- Stands upright between the two frame plates of a drone and spreads one landing leg's load to the arm clamps on either side.
- Datum: the leg's centreline, midway between the plates.
- Plates: 46 mm apart, each 1.5 mm thick. Both have slots 10.3 x 1.8 mm, centred 78 mm to each side.
- Leg socket: a flat face behind this piece, with M4 threads 14 mm to each side at mid-height.
- Free length between the arm clamps: 184 mm.
- Load: 680 N upward at the socket in a hard landing.
- Every gram counts in flight.
- Production: 40 a year.

The load enters at the centre and leaves near the ends, so this is a short beam on edge. Laser-cut 6061-T6 sheet, 1.5 mm thick, is deep in the right direction and light.

The blank is 182 mm long and fills the 46 mm between the plates. Tabs 10 mm wide rise through both plates' slots and sit flush with their outer faces. They locate the web without brackets. They are free to slide up and down in the slots, so the upward load passes through the web's top edge, which bears on the upper plate close to the clamps. Two 4.5 mm holes take the socket's screws.

If the web carried all 680 N alone, each half would see 340 N. At worst the top edge bears at its very ends, 91 mm out and 77 mm from the screws. There the moment is 340 x 77 = 26.2 N m. On 1.5 x 46² / 6 = 529 mm³ that is about 50 MPa.

Four windows, 22 and 24 mm high, save weight at mid-height, where bending stress is low. They leave strips of 11 and 12 mm above and below. Those strips also bend under the shear, and there I reckon with just under 100 MPa, against a yield of about 240 MPa. Window corners have 6 mm radii.

The part in build123d (millimetres):

```python
"""Leg web. Stands between the plates, screwed to a leg socket, and takes the landing load to the two nearest arm clamps.

Drawn lying flat: x = 0 is the leg's centreline, y is the height from midway between the plates, and z = 0 is the face on the socket.
"""

from build123d import *

M4_CLEAR = 4.5
PLATE_T, PLATE_GAP = 1.5, 46
WINDOW_R = 6
WEB_L = 182
WEB_TAB = 10
WEB_TAB_AT = 78
WEB_SCREW = 14
WEB_WINDOWS = ((-68, 0, 26, 24), (-36, 0, 24, 22), (36, 0, 24, 22), (68, 0, 26, 24))


def outline(corners):
    """A face through the corners (x, y) or (x, y, radius)."""
    with BuildSketch(mode=Mode.PRIVATE) as sketch:
        turning = sum(a[0] * b[1] - b[0] * a[1] for a, b in zip(corners, [*corners[1:], corners[0]]))
        Polygon(*[c[:2] for c in corners][::1 if turning > 0 else -1], align=None)
        for x, y, radius in (c for c in corners if len(c) > 2 and c[2]):
            fillet(sketch.vertices().sort_by_distance((x, y, 0))[0], radius)
    return sketch.sketch


def both_sides(half):
    """The corners of one side, followed by their mirror images across x."""
    return [*half, *[(c[0], -c[1], *c[2:]) for c in reversed(half) if c[1]]]


def windows(rows, radius=WINDOW_R):
    return [Pos(x, y) * outline(both_sides([(length / 2, width / 2, radius), (-length / 2, width / 2, radius)])) for x, y, length, width in rows]


with BuildPart() as web:
    with BuildSketch():
        Rectangle(WEB_L, PLATE_GAP)
        with GridLocations(2 * WEB_TAB_AT, 1, 2, 1):
            Rectangle(WEB_TAB, PLATE_GAP + 2 * PLATE_T)
        add(windows(WEB_WINDOWS), mode=Mode.SUBTRACT)
        with GridLocations(2 * WEB_SCREW, 1, 2, 1):
            Circle(M4_CLEAR / 2, mode=Mode.SUBTRACT)
    extrude(amount=PLATE_T)

result = web.part
```
